When a coater's lid shuts, a steel tongue on it drops through the top plate, and a bolt locks it. This housing receives the tongue, holds bolt and sensor, and keeps spilt solvent from the electrics below. Datum: tongue's centre, plate's underside; y back, z up; mm.
- Plate 4 thick; hole 18.6 x 17.6, corners 6.3, centred at y −2.5; M3 countersunk holes at y 13 and −18.
- Tongue: 13 wide, 3 thick, tip at z −25; it swings 4.5 forward on leaving. Its foot comes down to z 9.
- Lock solenoid: axis at z −17, from behind; nose M12x1, 17 long; bolt 6, reaching 7.5 beyond the nose, stroke 6. It must cross the tongue, and clear it when drawn.
- Sensor: M8x1, from below, facing the tip within 3.
- Room: x −18 to 13.5.
- A tug at the locked lid puts 50 N upward on the bolt.
- A solid seal 1 thick goes under the plate.
- 150 a year.

Spills must not get in, so the housing is a blind pocket with a kerb. The kerb passes through the plate and stands 4 above it, 1 under the tongue's foot. Its wall is 1.5.

The pocket is 15 x 14. That gives the tongue 1 at each side, and about 3.5 in front at the end of its swing. It ends at z −28, with a floor of 5 for the sensor's thread; the sensor then stands 1 below the tip.

The solenoid's nose ends at y 5. The bolt then reaches y −2.5, past the tongue's front face at −1.5, and draws back to 3.5, 2 clear of it. The back wall is 12.5 thick to hold the M12 thread. A tug pushes the housing up against the plate, so the two M3 screws don't carry it.

The seal lies in a recess 0.8 deep, while both ends seat metal to metal and set its squeeze. I mill it from 6061 flat bar to 24 x 39, and anodise it with the threads masked.

CAD program (CadQuery, mm):

```python
"""Lock cup. A blind pocket for the striker, sealed under the top plate; its kerb stands above the plate and keeps spills out. The solenoid screws into its back, the striker's sensor into its floor"""

import cadquery as cq

PITCH = {2.5: 0.45, 3: 0.5, 4: 0.7, 5: 0.8, 6: 1.0, 8: 1.25}
TOP_Z = 319
TOP_T = 4
SWITCH_THREAD = (8, 1)
LOCK_Z = 298
LOCK_R = 3
STRIKER_SLOT, STRIKER_SLOT_Y, STRIKER_SLOT_R, KERB_W, KERB_H = (15, 14), -2.5, 4.5, 1.5, 4  # the tongue swings forward as the lid rises
LOCK_CUP, LOCK_CUP_FLOOR = (24, 39, 33), 5
LOCK_SCREWS = [(0, STRIKER_SLOT_Y + 31 / 2), (0, STRIKER_SLOT_Y - 31 / 2)]
LOCK_GASKET_W = 3
LOCK_GASKET_FITTED = 0.8
SOLENOID_THREAD = 12
LOCK_CUP_Z, LOCK_FACE_Y = TOP_Z - TOP_T, STRIKER_SLOT_Y + LOCK_CUP[1] / 2
M3_DEPTH = 7


def level(z, y=0):
    return cq.Workplane("XY", origin=(0, y, z))


def rounded(size, radius):
    """The sketch of a rectangle with round corners."""
    return cq.Sketch().rect(size[0], size[1]).vertices().fillet(radius)


def striker_slot(over=0):
    """The lock cup's pocket, or an outline so far round it."""
    return rounded([size + 2 * over for size in STRIKER_SLOT], STRIKER_SLOT_R + over)


KERB_TOP, LOCK_MOUTH = TOP_Z + KERB_H - LOCK_CUP_Z, (0, LOCK_Z - LOCK_CUP_Z)

# Cup, gasket recess, kerb and pocket
part = (
    level(0, STRIKER_SLOT_Y)
    .placeSketch(rounded(LOCK_CUP, LOCK_R))
    .extrude(-LOCK_CUP[2])
    .copyWorkplane(level(0, STRIKER_SLOT_Y))
    .placeSketch(striker_slot(KERB_W + LOCK_GASKET_W + 1))
    .cutBlind(-LOCK_GASKET_FITTED)
    .copyWorkplane(level(-LOCK_GASKET_FITTED, STRIKER_SLOT_Y))
    .placeSketch(striker_slot(KERB_W))
    .extrude(KERB_TOP + LOCK_GASKET_FITTED)
    .copyWorkplane(level(KERB_TOP, STRIKER_SLOT_Y))
    .placeSketch(striker_slot())
    .cutBlind(LOCK_CUP_FLOOR - LOCK_CUP[2] - KERB_TOP)
)

# Solenoid in the back, sensor in the floor
part = (
    part.copyWorkplane(cq.Workplane("XZ", origin=(0, LOCK_FACE_Y, 0)))
    .pushPoints([LOCK_MOUTH])
    .circle(SOLENOID_THREAD / 2)
    .cutBlind(LOCK_CUP[1] / 2)
    .copyWorkplane(level(-LOCK_CUP[2]))
    .circle(SWITCH_THREAD[0] / 2)
    .cutBlind(LOCK_CUP_FLOOR)
)

# Blind tapped holes, drilled three pitches deeper than the thread
result = (
    part.copyWorkplane(level(0))
    .pushPoints(LOCK_SCREWS)
    .hole(3, M3_DEPTH)
    .copyWorkplane(level(0))
    .pushPoints(LOCK_SCREWS)
    .hole(3 - PITCH[3], M3_DEPTH + 3 * PITCH[3])
)
```
